Two of these on each mower take 8 A from a dock's sprung pin, outdoors and often wet, which makes 4,000 a year. The datum is the lower end face of a 6 mm brass terminal with an M4 thread, where a screw with a 9 mm spring washer clamps the part from below. The pin comes from the rear, presses forward with 10 N at 17 mm below the datum, and may miss by 10 mm in height and 8 mm sideways. A rib 7 mm in front of the screw's axis can back the part up down to 32 mm below the datum, and two guides 20.4 mm apart beside the terminal can keep it from turning.

The pin needs a tall, wide, upright target, and the terminal needs a flat foot. One strip with one bend gives both. Laser cutting and a press brake suit 4,000 a year without a press tool, and tumbling takes off the burrs.

The strip is 304 stainless, 1 mm thick, because bare copper or plating would suffer from rain and the rubbing pin. Its higher resistance hardly matters: about 25 mm of path through 20 mm² is 0.9 milliohm, or 0.06 W at 8 A.

It is 20 mm wide, which covers the sideways error and fits between the guides with 0.2 mm a side. The upright leg reaches 32 mm down, so a pin 10 mm low still lands on it. Its front face stands 7 mm ahead of the 4.5 mm screw hole, against the rib. Even unsupported, a push 27 mm down gives 10 × 27 / 3.33 = 81 MPa at the bend, well under yield.

The part in CadQuery (millimetres):

```python
"""Charge contact. Origin at its screw, on the face that lies against its terminal."""

import cadquery as cq

CLEAR = 4.5

CONTACT_THICK = 1
CONTACT_WIDE = 20
CONTACT_BACK = -12
CONTACT_FRONT = 7
CONTACT_DROP = 32

t = CONTACT_THICK
contact = (
    cq.Workplane("XZ")
    .moveTo(CONTACT_BACK, 0)
    .lineTo(CONTACT_BACK, -t)
    .lineTo(CONTACT_FRONT - 2 * t, -t)
    .tangentArcPoint((t, -t))
    .lineTo(CONTACT_FRONT - t, -CONTACT_DROP)
    .lineTo(CONTACT_FRONT, -CONTACT_DROP)
    .lineTo(CONTACT_FRONT, -2 * t)
    .tangentArcPoint((-2 * t, 2 * t))
    .close()
    .extrude(CONTACT_WIDE / 2, both=True)
)
contact = contact.cut(cq.Workplane("XY").circle(CLEAR / 2).extrude(-t))

result = contact
```
